Needed: the roof of a drone's infrared obstacle sensor, 200,000 a year. Four emitters flash outward in turn, and one receiver, looking out above the roof, listens for echoes. Stray light from the emitters must not reach the receiver inside.

Origin on the receiver's axis, in the joint with the lower half; y aft, z up, mm.
- Joint outline, half width at y: 13.2 at −21.7 (front), 14.2 at −11, 14.7 at −1, 13.4 at 7, 11.4 at 12.5 (back).
- Circuit board: top face at z −2.8; 1.4 screws come up through it at (−5.5, −12) and (5.5, 5.7).
- Receiver: 5 across, dome top at z 10.2. Its flange is 5.8 across, from z 1.6 to 2.6. A shoulder behind it is 2.6 wide, reaches y 2.7 and ends at z 8.4.
- Side and back emitters shine through round eyes of 5.2, centred in the joint at y 0 on both sides and at x 0 in the back. With their leads, the emitters reach in to x ±7.5 at the sides, y 5.4 at the back and y −14 at the front.
- A window 1.2 thick closes the front, its outer face 0.2 behind the edge, and needs backing.

Light inside the housing is the main problem, so a 1 mm wall surrounds the receiver and runs from the roof down to the board. The emitters stay outside it, and the receiver sees only what comes through the roof. That holds only if the plastic itself stops infrared: the paint covers just the outside, and natural or pale ABS lets near infrared through a 1 mm wall. The part must therefore be moulded in ABS coloured black with carbon black.

The roof is a smooth 1.1 mm shell in painted ABS, about 6.4 mm high at its crown, with a panel raised 0.3 mm. The receiver's opening follows its dome and shoulder with 0.1 mm to spare, so little light leaks round it.

Two 3 mm bosses reach below the joint to the board. The screws then clamp board and both halves together, and no separate board fixing is needed.

Each eye hole is split by the joint: this half has the upper semicircle, 5.35 mm across for glue. Two ribs stand 1.4 mm behind the front edge and back the window. The half-round eye holes open at the joint, so everything draws up or down.

The part in build123d (millimetres):

```python
"""Turret upper. Here the receiver's axis stands at x 0, y -25, and the joint lies at z 53.8. The neck, hooks, tongues and their slot belong to the lower half, which side = -1 would make."""

import math
from bisect import bisect
from itertools import accumulate
from build123d import *

WALL = 1.1
RIB = 1
DRAFT = 0.7
GLUE = 0.15
PCB = 0.8
SMALL_PILOT = 1.1
SMALL_CLEAR = 1.6
SMALL_BOSS = 3
SMALL_WELL = 3.1
HALF = 19  # half width of the drone's body; only the lower half's tongues use it
TURRET_MID, TURRET_FRONT, TURRET_BACK, TURRET_EYE, TURRET_TOP = 53.8, -46.7, -12.5, -25, 64
TURRET = [(-48, -13.1, 13.1, 48.4, 58.9, 3, 3, TURRET_MID), (-36, -14.2, 14.2, 47.7, 59.8, 3, 3, TURRET_MID), (-26, -14.7, 14.7, 47.4, 60.2, 3, 3, TURRET_MID), (-18, -13.4, 13.4, 47.8, 59.6, 3, 3, TURRET_MID), (-11.5, -11, 11, 48.8, 58.4, 3, 3, TURRET_MID)]
TURRET_PANEL = [(6, -45.5), (7.6, -29, 40), (6.6, -13.6)]
EYE_D = 5.2
DETECTOR_D = 5
DETECTOR_BACK = (1.3, 2.7, 62.2)  # the shoulder behind the detector's dome: half width, reach, top
BAFFLE = [(6, -29.4, 1.5), (6, -25.5, 2), (2.2, -20.9, 2)]  # shuts the detector off from the emitters, from roof to board
NECK, NECK_FOOT, PLUG = (-8, 8, -31, -22, 1), 41.2, (-6.2, 6.2, -30.7, -23.7, 0.8)
HOOK_W, HOOK_BARB, HOOK_AT, HOOK_TIP = 3, 0.36, 35.1, 33.7  # two hooks hold the turret in with 6 N, and let go on their ramps
TONGUE, TONGUE_PLAY = (4, 1.7, 0.9), 0.08  # two tongues in the shell's sleeve find the socket and bear side loads: half width and thickness of the middle, thickness of the ends
POLARISER, POLARISER_TOP, POLARISER_PLAY = 1.2, 40, 0.2  # a square rib in the sleeve and a slot in the rear tongue let the turret in one way round only
TURRET_BOARD_Z = 50.2
TURRET_SCREWS = [(-5.5, -37), (5.5, -19.3)]
HEADER_AT = -27.2
ALONG_Y = Plane(origin=(0, 0, 0), x_dir=(0, 0, 1), z_dir=(0, 1, 0))  # outlines in z and x


def tan(degrees):
    return math.tan(math.radians(degrees))


def both(half):
    """A symmetric outline from its left half."""
    return [*half, *((-p[0], *p[1:]) for p in half[::-1] if p[0])]


def oblong(x0, x1, y0, y1, r=0):
    return [(x0, y0, r), (x1, y0, r), (x1, y1, r), (x0, y1, r)]


def inset(points, by):
    """The outline moved inward. A point is x, y and perhaps a corner radius."""
    corners = [Vector(p[0], p[1]) for p in points]
    hand = math.copysign(1, sum(a.cross(b).Z for a, b in zip(corners, corners[1:] + corners[:1])))
    out = []
    for k, p in enumerate(points):
        a, b = (corners[k] - corners[k - 1]).normalized(), (corners[(k + 1) % len(points)] - corners[k]).normalized()
        q = corners[k] + Vector(-a.Y - b.Y, a.X + b.X) * (hand * by / (1 + a.dot(b)))
        out.append((q.X, q.Y, max(p[2] - by * math.copysign(1, hand * a.cross(b).Z), 0.2) if len(p) > 2 and p[2] else 0))
    return out


def outline(points, z=0.0):
    corners, ends = [Vector(p[0], p[1], z) for p in points], []
    for k, (p, c) in enumerate(zip(points, corners)):
        a, b, r = (corners[k - 1] - c).normalized(), (corners[(k + 1) % len(points)] - c).normalized(), p[2] if len(p) > 2 else 0
        half = math.radians(a.get_angle(b)) / 2
        ends.append((c + a * (r / math.tan(half)), c + (a + b).normalized() * (r / math.sin(half) - r), c + b * (r / math.tan(half))) if r else (c,))
    edges = []
    for here, after in zip(ends, ends[1:] + ends[:1]):
        edges += [Edge.make_three_point_arc(*here)] if len(here) > 1 else []
        edges.append(Edge.make_line(here[-1], after[0]))
    return Wire(edges)


def prism(points, z0, z1, draft=DRAFT, on=Plane.XY):
    """The outline at z0, drawn out to z1; its walls lean in by the draft on the way."""
    if not draft:
        return Solid.extrude(Face(on * outline(points, z0)), on.z_dir * (z1 - z0))
    return Solid.make_loft([on * outline(points, z0), on * outline(inset(points, abs(z1 - z0) * tan(draft)), z1)], ruled=True)


def block(x0, x1, y0, y1, z0, z1, draft=0.0):
    return prism(oblong(x0, x1, y0, y1), z0, z1, draft)


def post(at, d, z0, z1, draft=DRAFT, on=Plane.XY):
    """A round boss or hole of diameter d at z0, narrowing by the draft toward z1."""
    base, high = Plane(on.from_local_coords((at[0], at[1], z0)), on.x_dir, on.z_dir * math.copysign(1, z1 - z0)), abs(z1 - z0)
    return Solid.make_cone(d / 2, d / 2 - high * tan(draft), high, base) if draft else Solid.make_cylinder(d / 2, high, base)


def pilot(at, d, z0, z1, on=Plane.XY):
    """The cored hole of a thread-forming screw, open at z0."""
    return post(at, d + 0.05, z0, z1, 0.6, on)


def pair(solid):
    return [solid, solid.mirror(Plane.YZ)]


def between(rows, x):
    """The row at x, on straight lines through the given ones."""
    a, b = next((a, b) for a, b in zip(rows, rows[1:]) if x <= b[0] or b is rows[-1])
    return tuple(u + (v - u) * (x - a[0]) / (b[0] - a[0]) for u, v in zip(a, b))


def smooth(rows, count):
    """Rows at even steps, on curves that pass through the given ones and never overshoot them."""
    rates = [[(v - u) / (b[0] - a[0]) for u, v in zip(a, b)] for a, b in zip(rows, rows[1:])]
    slopes = [rates[0], *([2 * p * q / (p + q) if p * q > 0 else 0 for p, q in zip(a, b)] for a, b in zip(rates, rates[1:])), rates[-1]]
    out = []
    for i in range(count):
        s = rows[0][0] + (rows[-1][0] - rows[0][0]) * i / (count - 1)
        k = min(max(bisect([r[0] for r in rows], s) - 1, 0), len(rows) - 2)
        h = rows[k + 1][0] - rows[k][0]
        t = (s - rows[k][0]) / h
        out.append([(1 + 2 * t) * (1 - t) ** 2 * a + t * (1 - t) ** 2 * h * p + t * t * (3 - 2 * t) * b + t * t * (t - 1) * h * q for a, b, p, q in zip(rows[k], rows[k + 1], slopes[k], slopes[k + 1])])
    return out


def arch(y, x0, x1, mid, high, power):
    """Half a section across y: x0 to x1 wide at height mid, and high above it (below, if negative), with draft."""
    x, half, lean = (x0 + x1) / 2, (x1 - x0) / 2, abs(high) * tan(2)
    turns = [k * math.pi / 200 for k in range(201)]
    rise = [abs(math.sin(t)) ** (2 / power) if 0 < k < 200 else 0 for k, t in enumerate(turns)]
    fine = [Vector(x + (half - lean * r) * math.copysign(abs(math.cos(t)) ** (2 / power), math.cos(t)), y, mid + high * r) for t, r in zip(turns, rise)]
    run = [0, *accumulate((b - a).length for a, b in zip(fine, fine[1:]))]
    spots = [(bisect(run, s := run[-1] * k / 14) - 1, s) for k in range(1, 14)]
    points = [fine[0], *(fine[i] + (fine[i + 1] - fine[i]) * ((s - run[i]) / (run[i + 1] - run[i])) for i, s in spots), fine[-1]]
    ways = [Vector(-lean, 0, way * high).normalized() * (run[-1] / 14) for way in (1, -1)]
    return Wire([Edge.make_spline(points, ways, parameters=list(range(15)), scale=False), Edge.make_line(fine[-1], fine[0])])


def half_body(rows, side, wall=0.0, past=0.0):
    """The upper (side 1) or lower half of a smooth body along y. With a wall, the room in it, which reaches past the parting."""
    return Solid.make_loft([arch(y, x0 + wall, x1 - wall, mid - side * past, (z1 if side > 0 else z0) - mid + side * (past - wall), above if side > 0 else below)
                            for y, x0, x1, z0, z1, above, below, mid in smooth(rows, 9)])


EYE_OUT = between(TURRET, TURRET_EYE)[2] + 0.3
EYES = [Location((EYE_OUT, TURRET_EYE, TURRET_MID), (0, 90, 0)), Location((-EYE_OUT, TURRET_EYE, TURRET_MID), (0, -90, 0)), Location((0, TURRET_BACK + 0.3, TURRET_MID), (-90, 0, 0))]


def turret_room(side, wall):
    return half_body(TURRET, side, wall) & block(-20, 20, TURRET_FRONT - 2, TURRET_BACK - wall, TURRET_MID, TURRET_MID + side * 10, 1)


def turret_wells():
    return [post(at, SMALL_WELL, TURRET_BOARD_Z - 1, TURRET_BOARD_Z - 4, 0) for at in TURRET_SCREWS]


def neck_rooms():
    return [prism(inset(oblong(*NECK), WALL), NECK_FOOT + WALL, TURRET_MID - 3, -DRAFT), prism(header_way(), NECK_FOOT, NECK_FOOT + 2, -0.5)]


def header_way():
    return oblong(PLUG[0] + 1.1, PLUG[1] - 1.1, HEADER_AT - 1.4, HEADER_AT + 1.4, 0.2)


def turret_tongues():
    """One before and one behind the header, thick in the middle, and bevelled at the tip. The rear one is slotted for the sleeve's rib."""
    (half, thick, thin), fit = TONGUE, inset(oblong(*PLUG), TONGUE_PLAY)
    plug = Solid.make_loft([outline(inset(fit, by), z) for by, z in ((0.4, HOOK_AT), (0, HOOK_AT + 0.7), (-0.06, NECK_FOOT + 0.5))], ruled=True)
    ends, middle = ((PLUG[3] - PLUG[2]) / 2 - TONGUE_PLAY - t for t in (thin, thick))
    gap = both([(half, -middle), (half, -ends), (HALF, -ends), (HALF, ends), (half, ends), (half, middle)])
    reach = POLARISER / 2 + POLARISER_PLAY
    slot = block(-reach, reach, HEADER_AT, PLUG[3] + 1, HOOK_AT - 0.1, POLARISER_TOP + 2 * POLARISER_PLAY, 0.5)
    return plug.cut(Pos(0, HEADER_AT) * prism(gap, HOOK_AT - 0.1, NECK_FOOT + 1, 0.5), slot).solids()


def turret_hook():
    """The left hook: its lower ramp leads it in, and the upper one draws the neck onto its seat."""
    out, barb, middle = PLUG[1] - 0.1, PLUG[1] + HOOK_BARB, (PLUG[2] + PLUG[3]) / 2
    side = [(NECK_FOOT + 0.5, out - 1), (NECK_FOOT + 0.5, out), (HOOK_AT + 0.1, out), (HOOK_AT - HOOK_BARB, barb), (HOOK_AT - HOOK_BARB - 0.1, barb), (HOOK_TIP, out), (HOOK_TIP, out - 0.9)]
    return prism(side, PLUG[2], PLUG[3], 0, ALONG_Y) & block(0, 10, middle - HOOK_W / 2, middle + HOOK_W / 2, NECK_FOOT + 1, HOOK_TIP - 1, 0.5)


def eye_holes():
    return [place * post((0, 0), EYE_D + GLUE, 1, -3, 0) for place in EYES]


def detector_body(spare=0.0):
    """The part of the detector that stands through the roof, about its own axis."""
    half, reach, top = DETECTOR_BACK
    return [post((0, 0), DETECTOR_D + 2 * spare, TURRET_MID + 2, TURRET_TOP, 0), block(-half - spare, half + spare, 0, reach + spare, TURRET_MID + 2, top)]


side = 1

seat = TURRET_BOARD_Z + PCB * (side > 0)
with BuildPart() as half:
    add(half_body(TURRET, side) & block(-20, 20, TURRET_FRONT, TURRET_BACK, TURRET_MID, TURRET_MID + side * 10, 1))
    if side > 0:
        add(half_body(TURRET, 1, -0.3, -0.5) & prism(both(TURRET_PANEL), TURRET_MID, TURRET_TOP, 2))
    else:
        add([prism(oblong(*NECK), NECK_FOOT, TURRET_MID - 4, -DRAFT), *pair(turret_hook()), *turret_tongues()])
    add(turret_room(side, WALL), mode=Mode.SUBTRACT)
    clip = turret_room(side, WALL / 2)
    add([block(x, x + RIB, TURRET_FRONT + 1.4, TURRET_FRONT + 3.4, TURRET_MID + side * 2.4, TURRET_MID + side * 8, -0.5) & clip for x in (-6 - RIB, 6)])  # back the window
    if side > 0:
        add([post(at, SMALL_BOSS, seat, TURRET_TOP, -0.5) & clip for at in TURRET_SCREWS] + [post(at, SMALL_BOSS, seat, TURRET_MID, -0.5) for at in TURRET_SCREWS])
        add([pilot(at, SMALL_PILOT, seat, seat + 6.5) for at in TURRET_SCREWS], mode=Mode.SUBTRACT)
        baffle = prism(both(BAFFLE), seat, TURRET_TOP, -0.5).cut(prism(inset(both(BAFFLE), RIB), seat, TURRET_TOP, 0.5))
        add(baffle.cut(block(-20, 20, -50, 0, TURRET_MID, TURRET_TOP + 1).cut(clip)))
        add([Pos(0, TURRET_EYE) * room for room in detector_body(0.1)], mode=Mode.SUBTRACT)
    else:
        add([post(at, SMALL_WELL + 1.8, seat, NECK_FOOT, -DRAFT) & clip for at in TURRET_SCREWS])
        add([*turret_wells(), *(post(at, SMALL_CLEAR, seat, seat - 2, 0) for at in TURRET_SCREWS)], mode=Mode.SUBTRACT)
        add(neck_rooms(), mode=Mode.SUBTRACT)
    add(eye_holes(), mode=Mode.SUBTRACT)

result = half.part
```
